A driverless pallet truck charges by driving its front against a dock. The charging contacts sit in a plastic block on a springy sheet cover. This part must catch the block before the cover is bent for good.

Sizes are from the truck's front face (y) and the floor (z).

- Block: back face at y = 14 mm, from z = 73 to 119. Its place scatters by 0.7 mm.
- The part must not touch the block at rest, and must catch it within 2 mm.
- Live terminals stand behind the block, from 38 mm outward on each side of the middle.
- Steel floor plate: top at z = 27.
- Steel shelf: z = 80 to 88, with a 60 mm wide front edge at y = 23.2.
- Load: 3.2 kN, the drive's greatest push.
- Indoors; 100 a year.

The part has to stand between floor plate and shelf and back the whole height of the block, so it is an upright plate 60 mm wide and 92 mm high, from z = 27 to 119. It is laser cut from 8 mm S355 and welded to both neighbours.

The thickness sets the gap. From the shelf's edge at 23.2, 8 mm of steel leaves 1.2 mm to the block. That is more than the 0.7 mm scatter, and the block is caught after 1.9 mm at most.

Two thirds of the push lands above the shelf, 2.2 kN at about 15.5 mm. On a section of 60 x 8 mm this gives 52 MPa, so no rib is needed. At 30 mm from the middle the sides stay 8 mm clear of the terminals. The two top corners are rounded to 4 mm; the lower ones stay square for the weld.

The part in FreeCAD (millimetres):

```python
"""Dock stop. Stands close behind the contact block: under the dock's push the skirt springs in, until the block bears on it. It is welded to the shelf from below.

Here y = 0 is the plate's back, which lies against the shelf's edge, 23.2 mm from the truck's front face; z is from the floor."""

import FreeCAD as App
import Part
from FreeCAD import Vector

CONTACT_Z = 96
BLOCK_FACE = (120, 46)
DOCK_STOP_W = 60
BASE_Z = 27
SHELF_T = 8

top_z = CONTACT_Z + BLOCK_FACE[1] / 2
stop = Part.makeBox(DOCK_STOP_W, SHELF_T, top_z - BASE_Z, Vector(-DOCK_STOP_W / 2, -SHELF_T, BASE_Z))
top_corners = [e for e in stop.Edges if e.BoundBox.ZMin > top_z - 0.1 and e.BoundBox.YLength > SHELF_T / 2]
stop = stop.makeFillet(4, top_corners)

result = stop
Part.show(result)
```
